- Inside a spring balancer, this part sits on the end of a pull rod and squeezes a coil spring against the far end of a tube.
- Tube: honed steel, 72 mm bore.
- Spring: 70 mm outside, of 11 mm wire; it pushes with up to 5.1 kN.
- Rod: 20 mm steel, stepped down for its last 22 mm: a 5 mm relief groove, then an M16 thread. The spring's push pulls this part off the thread, away from the step.
- It slides about 120 mm each time the arm swings from hanging to fully raised.
- The tube is closed at both ends.
- 30 a year.

It has to do two things: take the spring's whole end and keep the rod's end central in the tube.

A plain disc of 71.4 mm does the second, and as drawn just misses the first: the spring's end has no chamfer yet. It is wider than the 70 mm spring and runs with 0.3 mm all round in the 72 mm bore. Both rims have 1 mm chamfers, so that they can't scrape. They leave a flat of 69.4 mm. With an unchamfered spring against one side of the tube and the disc against the other, up to 1.6 mm of the 11 mm wire overhangs it; the other 9.4 mm carry the push easily. For the whole end to bear, I ask the spring's designer to have it ground flat there and chamfered by 2 mm round the outside. Its face then reaches at most 36 - 2 = 34 mm from the tube's middle, and the disc's flat at least 34.7 - 0.3 = 34.4 mm, so the face stays at least 0.4 mm inside the flat.

The disc is 22 mm thick, as long as the rod's stepped end, with M16 tapped right through. Past the relief groove 17 mm of thread engage, and 5.1 kN shears the aluminium there at about 8 MPa. The thread alone doesn't stop the disc from working loose, and the spring would then shoot it down the tube. So it is fitted with threadlocker and tightened against the rod's step with 30 N m, which clamps it there with some 9 kN, well above the spring's 5.1 kN. Clamp and spring together then load the thread with up to 14 kN, or about 22 MPa, a tenth of what the aluminium bears in shear. For the tightening, soft jaws hold the disc, and a torque wrench turns the rod by two thin nuts locked together on the M16 thread at its other end.

I choose 6061-T6 because soft steel sliding on a steel bore tends to seize. Hard anodising, 25 µm thick, gives it a skin against the tube and the spring's end; the thread is masked. It is turned and tapped on the lathe.

The model, in FreeCAD:

```python
"""Piston. z runs along the rod from the centre of the pin at its other end: the disc lies from the rod's step, at 500, to the rod's end, at 522."""

import FreeCAD as App
import Part
from FreeCAD import Vector

CAN_BORE = 72
PISTON = 22
ROD_LENGTH = 522
PISTON_TAP = 16  # fitted with threadlocker, and with 30 N m against the rod's step

base = Vector(0, 0, ROD_LENGTH - PISTON)
disc = Part.makeCylinder((CAN_BORE - 0.6) / 2, PISTON, base)
rims = [e for e in disc.Edges if isinstance(e.Curve, Part.Circle)]
disc = disc.makeChamfer(1, rims)

result = disc.cut(Part.makeCylinder(PISTON_TAP / 2, PISTON, base))
Part.show(result)
```
